At the foot of a robot hand's wrist, this ring joins the hand to its arm adapter or to a table stand; heights are from its lower face, which rests on the adapter. The adapter's 57 mm boss enters to 8.5 mm and takes four countersunk radial M3 screws at 5 mm, spaced 90°; the stand has a 63.2 mm bore to 12 mm and six radial M3 screws at 3.5 mm, spaced 60°. A wrist sleeve with a 68.5 mm bore and 71.5 mm outside stands at 13.5 mm, clocked by a radial 2 mm pin and pulled down by three M3 screws on a 25.5 mm radius, whose heads lie below. A circuit board is screwed on above with three M2.5 screws on a 19.5 mm radius. The worst load is 196 N sideways, 197 mm above the adapter's screws. Production is 200 a year.

All the main fits are round and share one axis, so the flange is turned from 6061-T6 on both sides and drilled afterwards.

A skirt 63 mm outside and 57 mm inside slips over the adapter and into the stand. The side load makes 196 × 0.197 = 39 N m. In the worst direction it rests on two opposite screws, 28.5 mm from the bending axis, with some 680 N each. The countersinks are 1.85 mm deep and leave 1.15 mm of straight hole in the 3 mm skirt. If that alone bears the load, it sees 680 / (3 × 1.15) = 197 MPa, under the yield of 6061-T6, some 275 MPa. The full 3 mm holds six turns of the stand's M3 threads.

The floor is 4 mm thick and starts at 12.5 mm, so the tie screws' 3 mm heads clear the adapter's boss by 1 mm. Above it a 68.44 mm spigot centres the sleeve over 3 mm, and a thin rim takes the sleeve's foot. The adapter's and the stand's screw holes are at least 15° apart, so both patterns fit in one skirt. The middle is open to 32 mm.

The part in CadQuery (millimetres):

```python
"""Wrist flange. Its lower face, from which the brief gives heights, lies at Z = 14.5."""

import math
import cadquery as cq

LEAD_IN = 0.3
PIN = 2
KEY_DEPTH = 5.7
SCREW = {1.6: (1.8, 3, 1.6), 2: (2.2, 3.8, 2), 2.5: (2.7, 4.5, 2.5), 3: (3.4, 5.5, 3), 6: (6.6, 10, 6)}  # clearance hole, head and its height
COUNTERSINK = 7.1  # for ISO 10642 M3
SLEEVE_Z, SLEEVE_D, SLEEVE_SEATS = (28, 75), (71.5, 75.5), (68.5, 72.4)
TIE_R, TIE_ANGLES = 25.5, (45, 135, 247.5)
SLEEVE_KEYS = ((35.4, 29.1), (37.4, 73.9))
FLANGE_D = 63
ADAPTER_ANGLES = (45, 135, 225, 315)
ADAPTER_SCREW_Z = 19.5
FLANGE_Z, FLANGE_BORE, FLANGE_HOLE, FLANGE_RIM_Z, FLANGE_TOP = (14.5, 27), 57, 32, 26.5, 31  # the skirt that takes the adapter
STACK_R = 19.5
STACK_ANGLES = (65, 148, 315)
STAND_SCREWS = 6
STAND_SCREW_Z = 18
FAR = 60
CLEAR = 1  # radial holes start this far outside the skirt


def ring_of(radius, angles):
    return [(radius * math.cos(math.radians(a)), radius * math.sin(math.radians(a))) for a in angles]


def radial(angle, radius, z):
    """A workplane on the wrist's round, with its Z pointing outward."""
    c, s = math.cos(math.radians(angle)), math.sin(math.radians(angle))
    return cq.Workplane(cq.Plane(origin=(radius * c, radius * s, z), xDir=(-s, c, 0), normal=(c, s, 0)))


def flange_profile():
    (low, floor), body, bore = FLANGE_Z, FLANGE_D / 2, FLANGE_BORE / 2
    spigot, rim, hole = SLEEVE_SEATS[0] / 2 - 0.03, SLEEVE_D[0] / 2 - LEAD_IN, FLANGE_HOLE / 2
    return [(bore + 0.5, low), (body - 0.5, low), (body, low + 0.5), (body, FLANGE_RIM_Z), (rim, FLANGE_RIM_Z), (rim, SLEEVE_Z[0]), (spigot, SLEEVE_Z[0]), (spigot, FLANGE_TOP - LEAD_IN),
            (spigot - LEAD_IN, FLANGE_TOP), (hole, FLANGE_TOP), (hole, floor), (bore, floor), (bore, low + 0.5)]


STAND_ANGLES = [360 * k / STAND_SCREWS for k in range(STAND_SCREWS)]

part = cq.Workplane("XZ").polyline(flange_profile()).close().revolve(360, (0, 0, 0), (0, 1, 0))

floor_plane = cq.Workplane("XY", origin=(0, 0, FLANGE_Z[1]))
ties = floor_plane.pushPoints(ring_of(TIE_R, TIE_ANGLES)).circle(SCREW[3][0] / 2).extrude(FAR - FLANGE_Z[1])
part = part.cut(ties)
stack = cq.Workplane("XY", origin=(0, 0, FLANGE_Z[1])).pushPoints(ring_of(STACK_R, STACK_ANGLES)).circle(2.5 / 2).extrude(FAR - FLANGE_Z[1])
part = part.cut(stack)

key_end, key_z = SLEEVE_KEYS[0]
key = cq.Workplane("YZ", origin=(-FAR, 0, key_z)).circle(PIN / 2).extrude(FAR + KEY_DEPTH - key_end)
part = part.cut(key)

for angle in STAND_ANGLES:
    screw = radial(angle, FLANGE_D / 2 + CLEAR, STAND_SCREW_Z)
    part = part.copyWorkplane(screw).pushPoints([(0, 0)]).hole(3, 4 + CLEAR)
for angle in ADAPTER_ANGLES:
    screw = radial(angle, FLANGE_D / 2 + CLEAR, ADAPTER_SCREW_Z)
    part = part.copyWorkplane(screw).pushPoints([(0, 0)]).cskHole(SCREW[3][0], COUNTERSINK + 2 * CLEAR, 90, 5 + CLEAR)

result = part
```
